- Left half of the handle of a car charging plug, gripped with or without gloves.
- Datum: mating plane on the plug's axis; x toward the cord, y up, parting plane z = 0.
- Nose: barrel 47.6 across; flange 50.4 across, x = 78 to 81.
- Latch: 10 wide, on a 3 mm pin 16 long at (87, 31.5). It swings 4°, and its underside at x = 135 stops at y = 27.6.
- Under it: a coil spring stands at x = 126 on y = 16; a switch, 13 × 6.5 × 5.8, on y = 16 from x = 101 to 114.
- Cord: 16 mm, leaves at (208, -59), 39° downward, through a boot with a 25 mm neck.
- Right half: closes on the rim; 2.9 mm screws come from it at (96, -19), (149, 3.5), (198, -33), (181, -54).
- Load: 300 N pull on the locked plug, half of it on this end of the pin.
- Drops, rain, sun.
- 4,000 a year.

A plug gets dropped, so the shell is flame-retardant polycarbonate, moulded with a 2.5 mm wall. The body narrows from about 55 mm at the nose to a grip about 40 mm across, and bends 39° down to let the cord hang.

Ribs do the holding. Two trap the nose's flange, two more bite the cord in a 15 mm bore, and one keeps the boot. A deck at y = 16 carries the spring and the switch's cradle, and a rib stops the button.

The latch's slot is 5.5 mm deep on this side, so the pin bears over its last 2.5 mm: 150 / (3 × 2.5) = 20 MPa.

A tongue 1 mm thick and 1.5 mm high runs along the rim and lines up the two halves. Four bosses hold the screws' threads. A slot low in the grip drains rain that enters by the latch.

Every feature opens toward the parting plane, so the mould needs no slides.

The model, in FreeCAD:

```python
"""Left handle shell."""

import FreeCAD as App
import Part
from FreeCAD import Vector
from math import cos, radians, sin, tan

SIDES = (1, -1)
DRAFT = 1
RIB_DRAFT = 0.6
PILOT = {2.9: 2.3, 3.5: 2.8, 4.2: 3.3}  # thread-forming screws
BOSS = {2.9: 6.4, 3.5: 7.5, 4.2: 8.4}
CORD_D = 16
BARREL_R = 23
BARREL_L = 74
NOSE_FLANGE = (78, 81, 25.2)
LATCH_HALF = 5
ARM_Y = 31
LATCH_PIVOT = (87, 31.5)
LATCH_END = 136
LATCH_SWING = 4
LATCH_PIN_L = 16
LATCH_SLOT, LATCH_STOP = LATCH_HALF + 0.5, ARM_Y - (LATCH_END - 1 - LATCH_PIVOT[0]) * tan(radians(LATCH_SWING))
HANDLE_WALL, TONGUE = 2.5, (1.3, 2.3, 1.5)  # tongue: from and to under the skin, high
HANDLE = [  # along the plug, up, lean of the section, half width, half height, rise of the crest
    (BARREL_L, 0, 0, 28, 28, 9), (92, 0, 0, 28, 28, 9), (113, 0.5, 9, 26, 27.5, 8), (133, -3.5, 23, 23.5, 25, 6.5),
    (152, -14, 35, 21, 22, 4), (170, -28, 39, 20, 20, 1.5), (189, -43.5, 39, 19, 19, 0.5), (208, -59, 39, 17.5, 17.5, 0)]
HANDLE_END = App.Placement(Vector(*HANDLE[-1][:2], 0), App.Rotation(Vector(0, 0, 1), -HANDLE[-1][2]))  # X along the cord
HANDLE_BEAD = (16.3, 2.5)  # round the handle's end: radius of its centre line and of its section
CORD_RIBS, CORD_BITE = (-24, -13), 1  # cord grip
HANDLE_SCREWS = [(96, -19), (149, 3.5), *[tuple(HANDLE_END.multVec(Vector(CORD_RIBS[0], s * 13.5, 0)))[:2] for s in SIDES]]
BOOT_NECK = 25
DECK_Y = 16
SWITCH_X = 110
SWITCH_H = 6.5
SWITCH_ENDS = (-9, 4)
SWITCH_HALF = 2.9
NOSE = App.Placement(Vector(0, 0, 0), App.Rotation(Vector(0, 1, 0), 90))  # Z along the plug
TAIL = HANDLE_END * NOSE  # Z along the cord


def lean(length, angle=DRAFT):
    return length * tan(radians(angle))


def block(x0, x1, y0, y1, z0, z1):
    return Part.makeBox(x1 - x0, y1 - y0, z1 - z0, Vector(x0, y0, z0))


def rounds(place, z0, z1, d):
    return Part.makeCylinder(d / 2, z1 - z0, Vector(0, 0, z0)).transformed(place.toMatrix())


def bosses(places, root, tip, d, seam=0):
    """Drafted bosses or cored holes, d across at the tip, with their seam edge at an angle from X."""
    radii = (d / 2 + lean(abs(tip - root), RIB_DRAFT), d / 2)[::1 if tip > root else -1]
    cones = []
    for x, y in places:
        cone = Part.makeCone(*radii, abs(tip - root), Vector(x, y, min(root, tip)))
        cones.append(cone.rotated(Vector(x, y, 0), Vector(0, 0, 1), seam))
    return Part.makeCompound(cones)


def rect(x0, x1, y0, y1, place=App.Placement()):
    """Corners of a rectangle, counterclockwise."""
    return [place.multVec(Vector(x, y, 0)) for x, y in ((x0, y0), (x1, y0), (x1, y1), (x0, y1))]


def outline(points, z=0):
    return Part.makePolygon([p + Vector(0, 0, z) for p in [*points, points[0]]])


def shrunk(points, d):
    """Moves each side of a counterclockwise polygon inward by d."""
    moved = []
    for a, b, c in zip([points[-1], *points[:-1]], points, [*points[1:], points[0]]):
        u, v = (b - a).normalize(), (c - b).normalize()
        moved.append(b + (v - u) * (d / (u.x * v.y - u.y * v.x)))
    return moved


def drawn(points, root, tip, draft=DRAFT):
    """Extrudes a polygon from root to tip, narrowing toward the tip."""
    end = shrunk(points, lean(abs(tip - root), draft))
    return Part.makeLoft([outline(points, root), outline(end, tip)], True, True)


def handle_body(inset):
    """Half the handle, from a little under the parting at Z = 0."""
    past, sections = 0.5, []
    for x, y, angle, wide, high, crest in HANDLE:
        up, top, side = high - inset, high + crest - inset, wide - inset + past
        rise = Vector(sin(radians(angle)), cos(radians(angle)), 0)
        poles = [Vector(x, y, -past) + rise * u + Vector(0, 0, v) for u, v in (
            (top, 0), (top - 0.3, 0.6 * side - crest / 3), (0.55 * up, 1.3 * side),
            (-0.55 * up, 1.3 * side), (0.3 - up, 0.6 * side), (-up, 0))]
        curve = Part.BezierCurve()
        curve.setPoles(poles)
        sections.append(Part.Wire([curve.toShape(), Part.LineSegment(poles[-1], poles[0]).toShape()]))
    return Part.makeLoft(sections, True, False, False, 8)


def handle_drain(grow):
    return rect(CORD_RIBS[0] - 10 - grow, CORD_RIBS[0] - 6 + grow, -90, -12, HANDLE_END)


def handle_plan(inset):
    return handle_body(inset).common(Part.Face(outline(rect(0, 300, -150, 150))))


def handle_seam(outer, inner, grow):
    """Band along the shells' rims, between two depths under the skin."""
    band = handle_plan(outer).cut(handle_plan(inner))
    for clear in (rect(0, NOSE_FLANGE[1] + 5 - grow, -50, 50), rect(0, LATCH_END + 20 - grow, 0, 50),
                  rect(grow - 5, 10, -30, 30, HANDLE_END), handle_drain(1.5 - grow)):
        band = band.cut(Part.Face(outline(clear)))
    return band


def handle_bosses(d):
    # seams along the cord grip's rib
    return bosses(HANDLE_SCREWS, 30, 0, d, 90 - HANDLE[-1][2]).common(handle_body(TONGUE[0]))


def handle_openings():
    """Mouths for nose and boot, the latch's slot, stepped over the switch's cradle and the button's stop, and the drain."""
    cradle, far = DECK_Y + SWITCH_H + 1.5, 80
    steps = [(0, DECK_Y + 3), (SWITCH_X - 12, cradle), (SWITCH_X - 7.5, DECK_Y + 3), (SWITCH_X + 2.5, cradle), (SWITCH_X + 7, DECK_Y + 1),
             (LATCH_END - 9, LATCH_STOP), (LATCH_END + 1, far)]
    slot = [Vector(*p, 0) for k, (x, y) in enumerate(steps) for p in ((x, steps[k - 1][1]), (x, y))]
    return [rounds(NOSE, 0, NOSE_FLANGE[0], 2 * BARREL_R + 1.8),
            rounds(TAIL, -5, far, BOOT_NECK),
            drawn(slot, -1, LATCH_SLOT),
            drawn(handle_drain(0), -1, 1, 3)]


def handle_half():
    """What both shells share: wall, crest with the latch's slot, seats of nose and boot, deck with the switch's cradle, and cord grip."""
    (z0, z1), (near, far), play = NOSE_FLANGE[:2], [SWITCH_X + x for x in SWITCH_ENDS], 0.05
    room = handle_body(HANDLE_WALL)
    for rib in (rect(BARREL_L - 5, z0 - play, -40, 40), rect(z1 + play, z1 + 3.3, -40, 40),  # hold the nose's flange
                rect(near - 4, LATCH_END + 25, DECK_Y - 2.4, DECK_Y + lean(30, 0.5)),  # deck
                rect(-3, 5, -30, 30, HANDLE_END),  # holds the boot
                *[rect(x, x + 3.5, DECK_Y - 1, 40) for x in (near - 2.5, far - 1)],  # hold the switch
                rect(LATCH_END - 6, LATCH_END + 10, LATCH_STOP - 2.4, 40),  # stops the button
                *[rect(x - 1.3, x + 1.3, -30, 30, HANDLE_END) for x in CORD_RIBS]):
        room = room.cut(drawn(rib, 30, -1, 0.5))
    room = room.cut(bosses([LATCH_PIVOT], 30, -1, 7, 180))

    bead = Part.makeTorus(*HANDLE_BEAD, Vector(0, 0, -HANDLE_BEAD[1]), Vector(0, 0, 1), -180, 180, 360)
    half = handle_body(0).fuse(bead.transformed(TAIL.toMatrix()))
    half = half.common(block(0, 300, -150, 150, 0, 100))
    half = half.cut(room)
    for end in (rect(BARREL_L - 5, BARREL_L + 0.5, -40, 40), rect(-0.4, 5, -30, 30, HANDLE_END)):
        half = half.cut(drawn(end, 30, -1, RIB_DRAFT))
    for tool in (
        *handle_openings(),
        rounds(NOSE, z0, z1 + 4, 2 * BARREL_R - 2),
        block(near - play, far + play, DECK_Y - play, DECK_Y + SWITCH_H + play, 0, SWITCH_HALF + play),  # the switch's cradle
        block(near - 4, near + 1, DECK_Y + 1.5, DECK_Y + 4.5, 0, 2),  # way for its leads
        Part.makeCylinder(3.1 / 2, LATCH_PIN_L / 2 + 0.2, Vector(*LATCH_PIVOT, 0)),
        rounds(TAIL, CORD_RIBS[0] - 2, CORD_RIBS[1] + 2, CORD_D - CORD_BITE),
    ):
        half = half.cut(tool)
    return half


outer, inner, high = TONGUE
# the pilot holes run on to the wall
cores = bosses(HANDLE_SCREWS, 0, 20, PILOT[2.9] - 2 * lean(20, RIB_DRAFT)).common(handle_body(HANDLE_WALL))
shell = handle_half().fuse(handle_bosses(BOSS[2.9]))
shell = shell.fuse(handle_seam(outer, inner, 0).extrude(Vector(0, 0, -high)))
shell = shell.cut(cores)

result = shell.removeSplitter()
Part.show(result)
```
